Keeps spring-loaded snips shut in a pocket, and is worked by the thumb of the gloved hand that holds them.

- Datum: its pivot, a 6.3 mm collar; y toward the catch, x toward the blades.
- Catch: a 6.3 mm collar at (0, 24). The spring pulls it away with about 21 N; a full squeeze brings it 1.6 mm closer.
- The pivot screw's head leaves 1.9 mm for this part and a wave washer that needs 0.7 mm.
- The catch screw's head is 2 mm above this part's underside.
- Released, it swings rearward about 65° to a fixed lug, 4 mm wide, some 10 mm from the pivot, 28° past straight back on the side away from the catch.
- Must not shake off; a squeeze must free it.
- Rain and dust; 300,000 a year.

A flat hook with a bent tab is progressive-die work: 1.2 mm C45 strip, hardened and plated. The thickness fills the space above the washer and passes under the catch screw's head with 0.8 mm to spare.

The pivot hole is 6.4 mm. The hook's seat is an arc of 3.25 mm radius that runs on past centre to a barb 0.6 mm deep. The spring pulls the collar in behind that barb, so shaking cannot free it. A full squeeze moves the collar 1.6 mm, which clears the barb by about 1 mm, and the slot below the seat leaves room for that travel.

The thumb gets a tab on the rear edge, 15 mm wide and standing 4.3 mm above the face. Its inside bend radius is 1.8 mm. The rear edge between tab and pivot is straight and comes to rest on the lug. An embossed oval, 1.2 mm high, lies between pivot and hook.

The part in CadQuery (millimetres):

```python
"""Latch. Its pivot is at (-52, -12) here and the catch at (-52, 12); the underside is at z = 0."""

import math

import cadquery as cq

TAIL_X = -52
TAIL_Y = 12
RIGHT = (TAIL_X, -TAIL_Y)
LATCH_T = 1.2
BEND_RATIO = 1.5
LATCH_EYE_R, LATCH_BACK = 6.8, -58.3
LATCH_FRONT = [(-46.8, -2.5, 30), (-47, 6.1, 1.8), (-57.3, 6.9, 3.3)]  # the slot leaves the collar free at full squeeze
LATCH_HOOK = [(-46.6, 15.8, 0.7), (-52.4, 23.6, 1.2), (LATCH_BACK, 14.3, 3), (LATCH_BACK, -5.5, 10)]
SEAT_PLAY, SEAT_FROM, BARB_AT = 0.1, 158, 54  # the hook's seat runs on past centre, to a barb 0.6 deep
TAB_W, TAB_H = 15, 5.5
TAB_ROOT = (LATCH_BACK, 4.2, 0)  # the bend sets the tab back a little
OVAL_AT, OVAL_W, OVAL_L, OVAL_H = (TAIL_X, -1), 3, 7, 1.2
COLLAR_D = 6.3
COLLAR_PLAY = 0.1


def on_circle(center, radius, angle):
    a = math.radians(angle)
    return (center[0] + radius * math.cos(a), center[1] + radius * math.sin(a))


def through(outline, start, corners, end):
    """The part of an outline that lies between two arcs."""
    points = [cq.Vector(*p[:2]) for p in (start, *corners, end)]
    for before, corner, after, (_, _, radius) in zip(points, points[1:], points[2:], corners):
        a = (before - corner).normalized()
        b = (after - corner).normalized()
        setback = radius / math.tan(a.getAngle(b) / 2)
        p, q = corner + a * setback, corner + b * setback
        outline = outline.lineTo(p.x, p.y).tangentArcPoint((q.x, q.y), relative=False)
    return outline.lineTo(*end)


def upstand(t, width, height):
    """A tab bent up from sheet of thickness t; it leaves its root along x."""
    r = BEND_RATIO * t
    return (
        cq.Workplane("XZ")
        .moveTo(-t, 0)
        .lineTo(0, 0)
        .tangentArcPoint((r + t, r + t), relative=False)
        .lineTo(r + t, height)
        .lineTo(r, height)
        .lineTo(r, r + t)
        .tangentArcPoint((0, t), relative=False)
        .lineTo(-t, t)
        .close()
        .extrude(width / 2, both=True)
    )


def latch_outline():
    seat_center, seat_r = (TAIL_X, TAIL_Y - SEAT_PLAY), COLLAR_D / 2 + SEAT_PLAY
    eye_start, eye_mid, eye_end = [on_circle(RIGHT, LATCH_EYE_R, a) for a in (173, 271.5, 370)]
    seat_start, seat_mid, seat_end = [
        on_circle(seat_center, seat_r, a) for a in (SEAT_FROM, (SEAT_FROM + BARB_AT) / 2, BARB_AT)
    ]
    outline = cq.Workplane("XY").moveTo(*eye_end)
    outline = through(outline, eye_end, LATCH_FRONT, seat_start)
    outline = outline.threePointArc(seat_mid, seat_end)
    outline = through(outline, seat_end, LATCH_HOOK, eye_start)
    return outline.threePointArc(eye_mid, eye_end).close()


def oval(z):
    return (
        cq.Workplane("XY", origin=(*OVAL_AT, z))
        .slot2D(OVAL_L + 2 * OVAL_H, OVAL_W + 2 * OVAL_H, 90)
        .extrude(OVAL_H, taper=45)
    )


tab = upstand(LATCH_T, TAB_W, TAB_H).rotate((0, 0, 0), (0, 0, 1), 180).translate(TAB_ROOT)
collar_hole = (
    cq.Workplane("XY", origin=(*RIGHT, -1))
    .circle((COLLAR_D + COLLAR_PLAY) / 2)
    .extrude(LATCH_T + 2)
)

result = (
    latch_outline()
    .extrude(LATCH_T)
    .union(tab)  # for the thumb
    .union(oval(LATCH_T))  # the embossed oval
    .cut(oval(0))
    .cut(collar_hole)
)
```
